Design the front of a shallow drawer, 300 a year, that shows beside other teak fronts and takes a pull of up to 20 N. The opening is 237.5 mm wide, with 1.5 mm of gap wanted at each side, and the front is 87 mm high. The drawer's sides are 12 mm thick with inner faces 210.5 mm apart; each has an upright groove 6 mm wide and 4 mm deep in its inner face, 6 mm from its front end. That end must be hidden, and lies 6 mm behind the front's outer face. A 4 mm bottom enters the front 3.5 mm deep, with its underside 8 mm above the lower edge. The handle is drawn on from behind by two 3 mm screws, 56 mm apart, 51.5 mm above the lower edge and centred. Runners in a track along each side's outer face stop the drawer by meeting the front's back, where the track ends.

Every pull tries to tear the front off its sides, so the joint has to lock, not just stick. At each end I rout a slot 6.2 mm wide, which leaves a 6 mm lap in front and a 5.8 mm tongue behind. The tongue enters the side's groove by 3.8 mm, across the line of pull. The lap covers the side's end and gives the runners something to stop against.

The piece is solid teak, 234.5 x 87 x 18 mm, with its grain along the width. Solid wood lets the laps and edges show without edging.

The bottom's groove is 4.2 mm wide and 4 mm deep. It runs out through the tongues, where the drawer's sides cover it, so a plain straight pass cuts it.

Two 3.5 mm holes for the pull's screws are countersunk from inside, and the heads lie below the surface, clear of what the drawer holds.

CAD program (CadQuery, mm):

```python
"""Upper drawer front, lying on its outer face: y runs up from the lower edge, z = 0 is the inside face and z = -18 the outer one."""

import cadquery as cq

FIT = 0.2
GAP = 1.5
CLEAR = 3.5
SINK = 7
CASE_W = 780
CASE_H = 277
TOP_Z = 624
PANEL = 15
INNER_W, INNER_H, MID_Z = CASE_W - 2 * PANEL, CASE_H - 2 * PANEL, TOP_Z - CASE_H / 2
ROOF_Z = MID_Z + INNER_H / 2
DIVIDER_X = CASE_W / 6
PLY = 4
FRONT_T = 18
PULL_Z = 572
PULL_PITCH = 56
DRAWER_W = INNER_W / 2 - DIVIDER_X - PANEL / 2 - 2 * GAP
UPPER_H = 87
UPPER_Z = ROOF_Z - GAP - UPPER_H
SIDE_T = 12
TONGUE, GROOVE, GROOVE_UP = 6, 4, 8  # tongue's thickness, depth of the grooves, height of the bottom
BOX_W = DRAWER_W - 2 * SIDE_T
BOTH = (-1, 1)
FROM_EDGE = (True, False, False)


def pull_holes(up):
    return [(s * PULL_PITCH / 2, up) for s in BOTH]


height = UPPER_H
pull_up = PULL_Z - UPPER_Z

core = cq.Workplane("XY", origin=(0, 0, -FRONT_T)).box(BOX_W, height, FRONT_T, centered=FROM_EDGE)
tongues = cq.Workplane("XY", origin=(0, 0, -(TONGUE - FIT))).box(
    BOX_W + 2 * (GROOVE - FIT), height, TONGUE - FIT, centered=FROM_EDGE
)
face = cq.Workplane("XY", origin=(0, 0, -FRONT_T)).box(
    DRAWER_W, height, FRONT_T - 2 * TONGUE, centered=FROM_EDGE
)
bottom_groove = cq.Workplane("XY", origin=(0, GROOVE_UP, -GROOVE)).box(
    DRAWER_W, PLY + FIT, GROOVE, centered=FROM_EDGE
)

result = (
    core.union(tongues)
    .union(face)
    .cut(bottom_groove)
    .copyWorkplane(cq.Workplane("XY"))
    .pushPoints(pull_holes(pull_up))
    .cskHole(CLEAR, SINK, 90)
)
```
